A camera plate with 60° dovetail flanks slides on a flat bed for balancing and is then locked by this movable side of the dovetail. Measured from the plate's centreline and the bed, the dovetail is 50 mm wide at the bed, and the plate leaves 5.5 mm of height for the lip. The bed block's side face stands 21 mm out and runs down at least 10 mm below the bed; it has two M5 threads 5 mm below the bed, 18 mm either side of the middle. A set screw in the same face, 35 mm ahead of the middle, must stay reachable. The plate enters from the front. 5 kg tilted 45° pulls 35 N along the slide. 150 a year.

The screws have to sit below the bed while the clamping happens above it, so the jaw works as a lever. A heel 1.5 mm high at the bottom touches the block; above it the face is relieved by 0.5 mm. Tightening rocks the jaw on its heel and presses the lip on the plate.

With the screws about 4 mm above the heel's middle and the lip about 12 mm above it, a third of the screw force arrives at the dovetail. At a friction of 0.15 on two flanks, 35 N needs some 120 N there, or about 180 N a screw. Two M5 give that easily.

It is milled from 6061 bar, 12 mm thick and 15 mm high, so the lip rises 5 mm and clears the plate by 0.5 mm. A length of 60 mm ends short of the set screw. Both ends of the lip flare back at 30°, so the plate finds its way in. It is anodised against wear.

The model, in build123d:

```python
"""Clamp jaw. Rocks on its heel, so that its screws squeeze the dovetail.

y = 0 is the block's side face, 21 mm out from the plate's centreline; the bed lies at z = -22, and -x is forward.
"""

import math
from build123d import *

CLEAR = {3: 3.4, 4: 4.5, 5: 5.5, 6: 6.6, 8: 9}  # ISO 273 medium
PLATFORM_Z, CAMERA_Y = (-32, -17), 122
DOVETAIL_W, DOVETAIL_H, DOVETAIL_ANGLE = 50, 5, 60
DOVETAIL_IN = DOVETAIL_H / math.tan(math.radians(DOVETAIL_ANGLE))
SLIDE_Z = PLATFORM_Z[1] - DOVETAIL_H
DECK_Z = (PLATFORM_Z[0] + SLIDE_Z) / 2
JAW_L, JAW_T, JAW_GAP, JAW_HEEL, JAW_SCREWS = 60, 12, 0.5, 1.5, 36
JAW_Y = CAMERA_Y + DOVETAIL_W / 2 - 4
FLARE = 2
FLARE_ANGLE = 30
FLARE_SLOPE = math.tan(math.radians(FLARE_ANGLE))


def about(size, middle=0):
    return middle - size / 2, middle + size / 2


def level(z):
    return Plane.XY.offset(z)


def outline(points, plane=Plane.XZ, radius=0):
    """A closed polygon, its corners rounded if a radius is given."""
    area = sum(a[0] * b[1] - b[0] * a[1] for a, b in zip(points, [*points[1:], points[0]]))
    with BuildSketch(plane) as sketch:
        Polygon(*(points if area > 0 else points[::-1]), align=None)
        if radius:
            fillet(sketch.vertices(), radius)
    return sketch.sketch


def circles(points, diameter, plane=Plane.XY):
    with BuildSketch(plane) as sketch:
        with Locations(*points):
            Circle(diameter / 2)
    return sketch.sketch


CUT = Mode.SUBTRACT


def flares(length, root, way):
    """What opens both ends of a dovetail's lip; the lip overhangs its root toward way."""
    depth = FLARE + DOVETAIL_IN + 1
    back, tip = root - way * FLARE, root + way * (depth - FLARE)
    with BuildSketch(level(SLIDE_Z)) as sketch:
        for x in about(length):
            add(outline([(x, back), (x, tip), (x - math.copysign(depth / FLARE_SLOPE, x), tip)], Plane.XY))
    return sketch.sketch


low, high = PLATFORM_Z
root = CAMERA_Y + DOVETAIL_W / 2 - JAW_Y
section = [(0, low), (JAW_T, low), (JAW_T, high), (root - DOVETAIL_IN, high), (root, SLIDE_Z), (JAW_GAP, SLIDE_Z), (JAW_GAP, low + JAW_HEEL), (0, low + JAW_HEEL)]
with BuildPart() as jaw:
    extrude(outline(section, Plane.YZ), JAW_L / 2, both=True)
    extrude(flares(JAW_L, root, -1), DOVETAIL_H, mode=CUT)
    extrude(circles([(x, DECK_Z) for x in about(JAW_SCREWS)], CLEAR[5], Plane.XZ), -JAW_T, mode=CUT)

result = jaw.part
```
